The large wheel of a 10:1 helical pair, carried under a rotary table. Heights are from its seat on the table's hub; it hangs below.

- Pinion: 16 teeth, normal module 0.7, pressure angle 20°, helix 20° left-hand, profile shift +0.4, 14 mm wide, centred at −6 mm. Axes 65.55 mm apart.
- Hub: an 84.965 mm ground bore, free for 3 mm above the seat; eight evenly spaced M3 threads, 5.5 mm deep, and two opposite 3 mm dowels standing 4 mm proud, each midway between two threads, all on a 92.5 mm circle.
- The ring must pass over a 76 mm flange.
- Room: a 122.5 mm trough whose floor is at −13.5 mm.
- Load: 48 N m, reversing, in grease.
- Positioning of the table within 1 arcmin and lost motion within 2 arcmin, with 0.02 mm of backlash; grinding the flanks is too dear.
- 800 a year.

With flank grinding ruled out, the teeth must come off the hob nearly finished and stay that way. So I hob toughened 31CrMoV9 and then nitride it, which hardens the flanks without a quench to warp them.

Ten to one asks for 160 teeth; shifted by −0.4 to match the pinion, they measure 120 mm over the tips. The face is 12 mm, so the pinion overlaps it by 1 mm at each end. Each finished tooth is 0.01 mm thin, for its half of the backlash. Nitriding adds about 0.005 mm to each flank, so I hob the teeth 0.02 mm thin.

A ground pilot, 84.96 mm across and 2.5 mm high, centres the ring in the hub's bore, and the hobbing is done on that same pilot. Nitriding swells it by about 0.01 mm, more than its 0.005 mm of play, so I leave 0.05 mm on it for the hobbing and grind it to size last, with the ring set true by its teeth. The dowels sit in radial slots, so they catch the torque if the screws slip but can't pull the ring off centre. Eight M3 screws pass through a 4 mm web, with their heads hidden inside the rim. The rim is 3.4 mm thick under the tooth roots, and the 82 mm bore passes the flange.

The part in build123d (millimetres):

```python
"""Gear ring."""

import math
from build123d import *

CLEAR_M3 = 3.4
SMALL_EDGE = 0.3
MODULE, PRESSURE_ANGLE, HELIX = 0.7, 20, 20
GEAR_TEETH = 160
SHIFT = 0.4
THINNING = 0.01  # off each tooth: 0.02 of backlash is 1.2 arcmin at the table, of the 2 arcmin of lost motion allowed
GEAR_FACE = 12
MODULE_ACROSS = MODULE / math.cos(math.radians(HELIX))
GEAR_TIP_R = MODULE_ACROSS * GEAR_TEETH / 2 + MODULE * (1 - SHIFT)
MAIN_BEARING = (60, 85, 17, 14, 12.5, 36, 11)  # 32912, back to back
MAIN_BORE, MAIN_OD, MAIN_W, CUP_W = MAIN_BEARING[:4]
CUP_SEAT_D = MAIN_OD - 0.035
GEAR_BORE_D, GEAR_WEB, GEAR_RIM_ID, GEAR_FILLET = 82, 4, 110, 1.2
GEAR_PILOT_D, GEAR_PILOT_H = CUP_SEAT_D - 0.005, 2.5  # centres in the hub's ground bore, which also seats a bearing's cup
GEAR_PCD = 92.5
GEAR_SCREWS = 8
GEAR_DOWEL_ANGLE = 112.5
GEAR_SLOT = (3.6, 3.05)  # radial, for the dowels: the pilot alone centres the ring


def blind_hole(d, depth, lead_in=0):
    """A hole down from each current location."""
    down = (Align.CENTER, Align.CENTER, Align.MAX)
    Cylinder(d / 2, depth, align=down, mode=Mode.SUBTRACT)
    if lead_in:
        Cone(d / 2, d / 2 + lead_in, lead_in, align=down, mode=Mode.SUBTRACT)


def helical_teeth(teeth, shift, hand, z, width, first):
    """A toothed cylinder from z up; halfway up, a tooth's middle lies at the angle first."""
    pitch_r = MODULE_ACROSS * teeth / 2
    alpha = math.atan(math.tan(math.radians(PRESSURE_ANGLE)) / math.cos(math.radians(HELIX)))
    base_r, root_r, tip_r = pitch_r * math.cos(alpha), pitch_r - MODULE * (1.25 - shift), pitch_r + MODULE * (1 + shift)
    thickness = MODULE_ACROSS * (math.pi / 2 + 2 * shift * math.tan(math.radians(PRESSURE_ANGLE))) - THINNING
    twist = hand * width * math.tan(math.radians(HELIX)) / pitch_r

    def point(r, tooth, side):
        lean = math.acos(min(base_r / r, 1))
        half = thickness / 2 / pitch_r + math.tan(alpha) - alpha - math.tan(lean) + lean
        angle = math.radians(first) - twist / 2 + 2 * math.pi * tooth / teeth + side * half
        return Vector(r * math.cos(angle), r * math.sin(angle), z)

    radii = [root_r + (tip_r - root_r) * k / 5 for k in range(6)]
    edges = []
    for tooth in range(teeth):
        rising, falling = ([point(r, tooth, side) for r in radii] for side in (-1, 1))
        edges += [Edge.make_spline(rising), Edge.make_line(rising[-1], falling[-1]), Edge.make_spline(falling[::-1]), Edge.make_line(falling[0], point(root_r, tooth + 1, -1))]
    return Solid.extrude_linear_with_rotation(Face(Wire(edges)), (0, 0, z), (0, 0, width), math.degrees(twist))


def gear_profile():
    """The blank: outside and inside as (radius, z), each from the lower end up."""
    pilot, rim, bore = GEAR_PILOT_D / 2, GEAR_RIM_ID / 2, GEAR_BORE_D / 2
    outside = [(GEAR_TIP_R, -GEAR_FACE), (GEAR_TIP_R, 0), (pilot, 0), (pilot, GEAR_PILOT_H - SMALL_EDGE), (pilot - SMALL_EDGE, GEAR_PILOT_H)]
    inside = [(rim + SMALL_EDGE, -GEAR_FACE), (rim, SMALL_EDGE - GEAR_FACE), (rim, -GEAR_WEB), (bore, -GEAR_WEB), (bore, GEAR_PILOT_H)]
    return outside, inside


outside, inside = gear_profile()
with BuildPart() as gear:
    with BuildSketch(Plane.XZ):
        Polygon((0, 0), *outside[2:], (0, GEAR_PILOT_H), align=None)
    revolve(axis=Axis.Z)
    add(helical_teeth(GEAR_TEETH, -SHIFT, 1, -GEAR_FACE, GEAR_FACE, 180 / GEAR_TEETH))
    with BuildSketch(Plane.XZ):
        room = Polygon((0, -GEAR_FACE), *inside, (0, GEAR_PILOT_H), align=None)
        fillet(room.vertices().sort_by_distance(inside[2])[0], GEAR_FILLET)
    revolve(axis=Axis.Z, mode=Mode.SUBTRACT)
    with PolarLocations(GEAR_PCD / 2, GEAR_SCREWS):
        blind_hole(CLEAR_M3, GEAR_WEB)
    with BuildSketch():
        with PolarLocations(GEAR_PCD / 2, 2, GEAR_DOWEL_ANGLE):
            SlotOverall(*GEAR_SLOT)
    extrude(amount=-GEAR_WEB, mode=Mode.SUBTRACT)

result = gear.part
```
